Job: hold the front glass of an underwater camera on its seal and frame it neatly in the vehicle's face. At depth the water presses the glass onto the housing by itself, so the bezel works hardest on deck, against knocks and the seal's spring.

From the vehicle's front plane, which lies 3 mm behind the foremost point of its face, measured inward:
- Glass: 61.8 × 32.8 mm, flat above and below, bowed at the sides, from 5 to 10 mm.
- Housing: face at 10 mm, 80 × 42 mm, M3 threads at ±35 and ±15.5 mm from the centre. Its seal stands 0.35 mm proud before tightening.
- Vehicle's face: an opening of the same bowed form, 66.6 × 37.6 mm; its back surface is at 6 mm.
- Lens: front at 10.8 mm, on the centre; it sees 120° across and 70° high.

Sea water and sun. 600 a year.

The glass has to be trapped all round, so the bezel has a pocket 62.4 × 33.4 mm and 5 mm deep, with a lip in front that overlaps the glass by about 1.9 mm. The lip is 4.5 mm thick and takes knocks before the glass does.

The opening is 58 × 29 mm. At the lip's front, 10.3 mm ahead of the lens, the view is about 36 mm wide and 14 mm high, so the lip stays well out of the picture.

The raised part, 66 × 37 mm, passes the vehicle's face with 0.3 mm all round. Behind it a 3 mm flange of 80 × 42 mm matches the housing and stays 1 mm clear of the face's back. Four countersunk M3 screws there pull glass and seal down evenly and are hidden once the face is on.

Pocket and glass at a plain 5 mm each would leave nothing for tolerance: a glass 0.1 mm too thick keeps the flange off the housing and takes the screws' whole pull, which can crack it. So the pocket is milled 5.0 to 5.05 mm deep, in one set-up with the flange's back, and is drawn in the middle of these limits. The glass's designer is asked for a thickness of 4.9 to 5.0 mm. The glass then has at most 0.15 mm of play, and the seal is still squeezed by at least 0.2 mm.

The bowed outline can't be turned, and 600 a year don't call for a casting die. It is milled from 6061 in two set-ups and tumbled. Left bare, it would pit in sea water, first round the stainless screws, so after tumbling it is anodised, about 20 µm thick and sealed. The coat raises the pocket's floor and the flange's back alike, so the pocket keeps its depth.

The part in CadQuery (millimetres):

```python
"""Camera bezel, of 6061 anodised about 20 µm thick and sealed."""

import math

import cadquery as cq

BEZEL_W, BEZEL_H, BEZEL_SIDE_R, BEZEL_RIM, BEZEL_Z = 66, 37, 46, 4, 0.5
FLANGE_W, FLANGE_H, FLANGE_Z = 80, 42, 7
GLASS_Z = 5
POCKET_Z = GLASS_Z - 0.025  # the middle of the pocket's limits, 5.0 to 5.05 deep; the glass is 4.9 to 5.0 thick
CAMERA_Z = 10
BEZEL_SCREWS = [(x, y) for x in (-35, 35) for y in (-15.5, 15.5)]


def barrel(inset, corner, z0, z1):
    """The camera window's outline: straight above and below, bowed at the sides."""
    side = BEZEL_W / 2 - inset
    y = BEZEL_H / 2 - inset
    x = BEZEL_W / 2 - BEZEL_SIDE_R + math.sqrt((BEZEL_SIDE_R - inset) ** 2 - y**2)
    return (
        cq.Workplane("XY", origin=(0, 0, z0))
        .moveTo(-x, -y)
        .lineTo(x, -y)
        .threePointArc((side, 0), (x, y))
        .lineTo(-x, y)
        .threePointArc((-side, 0), (-x, -y))
        .close()
        .extrude(z1 - z0)
        .edges("|Z")
        .fillet(corner)
    )


BEZEL = (0, 6)
WINDOW_SIGHT = (BEZEL_RIM, 3.5)
GLASS_SEAT = (1.8, 4.2)

flange = (
    cq.Workplane("XY", origin=(0, 0, FLANGE_Z))
    .rect(FLANGE_W, FLANGE_H)
    .extrude(CAMERA_Z - FLANGE_Z)
    .edges("|Z")
    .fillet(4)
    .faces("<Z")
    .workplane(origin=(0, 0, FLANGE_Z))
    .pushPoints(BEZEL_SCREWS)
    .cskHole(3.4, 6.9, 90)
)

result = (
    flange.union(barrel(*BEZEL, BEZEL_Z, FLANGE_Z))
    .cut(barrel(*WINDOW_SIGHT, 0, POCKET_Z))
    .cut(barrel(*GLASS_SEAT, POCKET_Z, CAMERA_Z))
)
```
